Behind a robot's elbow lie a small motor, plugs and a bundle of cables that must be kept from chips and oil mist, yet be reached for service. Design their cover.

Origin where the elbow and forearm axes cross; X forward, Z up, Y out from the housing's face.

- Seat: flat face, X −175 to 108, Z −56 to 104, with a 1 mm gasket. M4 threads at X −125 and 60, Z −50 and 98.
- Front: the gear case's wall at X 108, 87 mm high in Y, also with a 1 mm gasket.
- Motor: reaches Y 75.
- Cable post: at X −63 to −27, Z −5, reaching Y 143. The trunk comes up near X 0, crosses the post at up to Y 149 and bends back down near X −108.
- Two leads, 8.5 and 11 mm, leave downward at X −66 and −86, 11 and 12 mm off the seat, in a slit grommet.
- 1,200 a year; it comes off along Y.

The shape is deep and curved, and 1,200 a year repays a mould, so the cover is injection-moulded in flame-retardant ABS with 2.5 mm walls.

Only the cable post needs height. The main body is therefore 85 mm deep, and a dome of 178 x 76 mm at its foot rises to 160 mm over the post and the bend of the trunk. That leaves about 9 mm above the trunk. The body is drafted 1.5° and the dome 3°, so it leaves the mould along Y.

The front is open, because the gear case's wall closes it against the gasket. The four screws stand in flutes in the outer wall, on lugs 3 mm thick. A screwdriver reaches them straight from outside, and their holes stay out of the cable room.

The notch for the grommet opens at the rim and its sides lean, so the mould halves can shut on them without a slide.

CAD program (build123d, mm):

```python
"""Rear cover. Y counts from its rim, which lies on the gasket, 1 mm out from the housing's face."""

import math
from build123d import *

def polar(radius, angle, centre=(0, 0)):
    return centre[0] + radius * math.cos(math.radians(angle)), centre[1] + radius * math.sin(math.radians(angle))


def corners(u0, u1, v0, v1, r):
    """The four corner circles of a rounded rectangle."""
    return [(u1 - r, v0 + r, r), (u1 - r, v1 - r, r), (u0 + r, v1 - r, r), (u0 + r, v0 + r, r)]


def inset(circles, wall):
    return [(u, v, r - wall) for u, v, r in circles]


DRAFT = 1.5
GASKET = 1
HOOD_REAR, HOOD_LOW, HOOD_HIGH, HOOD_DEPTH, PLASTIC_WALL = -175, -56, 104, 85, 2.5
HOOD_DOME = corners(-142, 36, -36, 40, 30)
DOME_DEPTH = 160
HOOD_SCREWS = [(x, z) for z in (HOOD_LOW + 6, HOOD_HIGH - 6) for x in (-125, 60)]
CABLE_NOTCH = -76
GEAR_WALL = 108


def across(axis, level):
    """The sketch plane square to an axis."""
    return {"X": Plane.YZ.offset(level), "Y": Plane.XZ.offset(-level), "Z": Plane.XY.offset(level)}[axis]


def tangent_normals(circles):
    """Which way the straight after each circle of an outline looks."""
    return [math.degrees(math.atan2(b[1] - a[1], b[0] - a[0]) - math.acos((a[2] - b[2]) / math.dist(a[:2], b[:2])))
            for a, b in zip(circles, [*circles[1:], circles[0]])]


def outline(circles):
    """The face inside lines and arcs drawn anticlockwise round circles (u, v, r); a negative r is a hollow, 0 a corner."""
    if len(circles) == 1:
        (u, v, r), = circles
        return Face(Wire.make_circle(r, Plane((u, v, 0))))
    normals, edges = tangent_normals(circles), []
    for k, (u, v, r) in enumerate(circles):
        before, after, following = normals[k - 1], normals[k], circles[(k + 1) % len(circles)]
        turn = (after - before) % 360 - 360 * (r < 0)
        if r:
            edges.append(Edge.make_three_point_arc(*(polar(r, before + turn * f, (u, v)) for f in (0, 0.5, 1))))
        edges.append(Edge.make_line(polar(r, after, (u, v)), polar(following[2], after, following[:2])))
    return Face(Wire(edges))


def prism(circles, axis, start, end, draft=0, edge=0):
    """An outline extruded along an axis from start to end, narrowing by draft, with its far edge rounded."""
    with BuildPart() as body:
        extrude(outline(circles), abs(end - start), dir=(0, 0, 1), taper=draft)
        if edge:
            fillet(body.faces().sort_by(Axis.Z)[-1].edges(), edge)
        plane = across(axis, start)
        if (end > start) == (axis == "Y"):
            mirror(about=Plane.XY, mode=Mode.REPLACE)
    return body.part.solid().moved(plane.location)


def blend(part, body, radius):
    """Adds a body to the part being built, with a fillet where they meet."""
    add(body)
    fillet(part.edges(Select.NEW), radius)


def hood_outline(wall):
    """Open toward the gear case, with a flute for each screw."""
    def flute(x, z, inward):
        return [(x - 15 * inward, z + inward * 2, 8), (x, z, -5), (x + 15 * inward, z + inward * 2, 8)]
    front_low, front_high, rear_high, rear_low = corners(HOOD_REAR + 1, GEAR_WALL + 50, HOOD_LOW, HOOD_HIGH, 29)
    low_rear, low_front, high_rear, high_front = HOOD_SCREWS
    return inset([front_low, front_high, *flute(*high_front, -1), *flute(*high_rear, -1), rear_high, rear_low, *flute(*low_rear, 1), *flute(*low_front, 1)], wall)


def hood_skin():
    with BuildPart() as part:
        add(prism(hood_outline(0), "Y", 0, HOOD_DEPTH, DRAFT, 5))
        blend(part, prism(HOOD_DOME, "Y", HOOD_DEPTH - 5, DOME_DEPTH, 3, 14), 2.5)
        for x, z in HOOD_SCREWS:
            add(prism(corners(x - 13, x + 13, z - 5.5, z + 5.5, 2), "Y", 0, 3, 3))
        split(bisect_by=Plane.YZ.offset(GEAR_WALL - GASKET), keep=Keep.BOTTOM)
    return part.part


CABLE_ENTRY = [(CABLE_NOTCH + 23, 0, 0), (CABLE_NOTCH + 14, 18, 8), (CABLE_NOTCH - 14, 18, 8), (CABLE_NOTCH - 23, 0, 0)]


def hood_room():
    with BuildPart() as part:
        add(prism(hood_outline(PLASTIC_WALL), "Y", 0, HOOD_DEPTH - PLASTIC_WALL, DRAFT, 2.5))
        blend(part, prism(inset(HOOD_DOME, PLASTIC_WALL), "Y", HOOD_DEPTH - 5, DOME_DEPTH - PLASTIC_WALL, 3, 14 - PLASTIC_WALL), 5)
        add(prism(CABLE_ENTRY, "Z", HOOD_LOW - 2, HOOD_LOW + 10))
        for point in HOOD_SCREWS:
            add(prism([(*point, 2.3)], "Y", 0, 3))
    return part.part


with BuildPart() as part:
    add(hood_skin())
    add(hood_room(), mode=Mode.SUBTRACT)

result = part.part
```
